- Three sensor leads, 3 to 4 mm thick, must cross a turning shaft without touching it.
- Datum: the floor plate's top and the shaft's axis, with y rearward and x across, in mm.
- Shaft: 36 across, its axis 82.3 up.
- On the shaft, a swinging lever ends at x -38, the end of a screw stands out of it to x -33, and a gear's hub starts at x +45.
- In front, a gearmotor begins at y -51 and is 99 high; the leads run on over it. Behind, a wall stands at y +72.
- The leads are held by a stick-on clamp, 50 wide and 14 long.
- Above, a moving frame comes down to 190, and two of the leads hang from it in a loop. The lower the crossing, the larger that loop can be.
- Someone will lean on it during repairs: allow 100 N.
- The floor is 12.7 steel and can be tapped.
- 300 a year.

The crossing can only stand behind the shaft: the gearmotor is in front, and lever and gear close the sides. So it is a Z-shaped bracket with a foot, an upright and a roof that reaches forward over the shaft. It is laser-cut from 3.04 mm S235, bent twice and zinc-plated.

The roof's underside is 107.3 mm up, 7 mm above the shaft, and its top is at 110.3. That leaves about 80 mm for the hanging loop. It reaches 82 mm forward from the upright and ends just where the gearmotor starts, so the leads pass straight on.

At 66 mm wide and centred on x +5, it holds the 50 mm clamp and stays 7 mm or more from lever and hub, and 5 mm from the end of the lever's screw. A 100 N push on the tip gives 8,200 N mm at the bend, on a section of 102 mm³: 80 MPa, a third of yield. Two M5 screws hold the foot, behind the upright, where a driver reaches them from above.

The model, in build123d:

```python
"""Cable roof. The origin is on the floor plate's top, at the upright's front face: x +5 and y +32 from the brief's datum. ROOF_Z and FLOOR are heights above the ground."""

from math import acos, sin, tan
from build123d import *

GA11 = 3.04
IN1_2 = 12.7
CLEAR = {3: 3.4, 4: 4.5, 5: 5.5, 6: 6.6, 8: 9, 10: 11}  # clearance holes
CLEARANCE = 25
FLOOR = CLEARANCE + IN1_2
ROOF_Z = 148
ROOF_W = 66
ROOF_L = 82
ROOF_SCREWS = [(-17, 21), (17, 21)]


def outline(*corners):
    """A face through corners (x, y) or (x, y, radius)."""
    if sum(a[0] * b[1] - a[1] * b[0] for a, b in zip(corners, corners[1:] + corners[:1])) < 0:
        corners = corners[::-1]
    runs = []
    for k, corner in enumerate(corners):
        here, before, after = (Vector(c[0], c[1]) for c in (corner, corners[k - 1], corners[(k + 1) % len(corners)]))
        if len(corner) == 2:
            runs.append([here])
            continue
        a, b = (before - here).normalized(), (after - here).normalized()
        half, r = acos(a.dot(b)) / 2, corner[2]
        runs.append([here + a * (r / tan(half)), here + (a + b).normalized() * (r / sin(half) - r), here + b * (r / tan(half))])
    edges = []
    for run, following in zip(runs, runs[1:] + runs[:1]):
        if len(run) == 3:
            edges.append(Edge.make_three_point_arc(*run))
        if (run[-1] - following[0]).length > 1e-6:
            edges.append(Edge.make_line(run[-1], following[0]))
    return Face(Wire(edges))


def folded(t, r, *path):
    """The section of a sheet that lies to the left of a path of right angles; r is the inside radius of its bends."""
    ways = [Vector(b[0] - a[0], b[1] - a[1]).normalized() for a, b in zip(path, path[1:])]
    near, far = [], []
    for k, point in enumerate(path):
        legs = ways[max(k - 1, 0) : k + 1]
        across = (point[0] - t * sum(w.Y for w in legs), point[1] + t * sum(w.X for w in legs))
        radii = ((r + t,), (r,)) if len(legs) == 2 else ((), ())
        radii = radii[::-1] if legs[0].cross(legs[-1]).Z < 0 else radii
        near.append((*point, *radii[0]))
        far.append((*across, *radii[1]))
    return outline(*near, *far[::-1])


def level(z, down=False):
    """The plane at height z; holes go in against its normal."""
    return Plane((0, 0, z), x_dir=(1, 0, 0), z_dir=(0, 0, -1 if down else 1))


def drill(plane, points, d, depth=None):
    with Locations(*[plane * Pos(*p) for p in points]):
        if depth:
            Cylinder(d / 2, depth, align=(Align.CENTER, Align.CENTER, Align.MAX), mode=Mode.SUBTRACT)
        else:
            Hole(d / 2)


under_side = ROOF_Z - FLOOR - GA11
with BuildPart() as part:
    extrude(Plane.YZ * folded(GA11, 3, (-ROOF_L, under_side), (0, under_side), (0, 0), (30, 0)), amount=ROOF_W / 2, both=True)
    drill(level(GA11), ROOF_SCREWS, CLEAR[5], GA11)

result = part.part
```
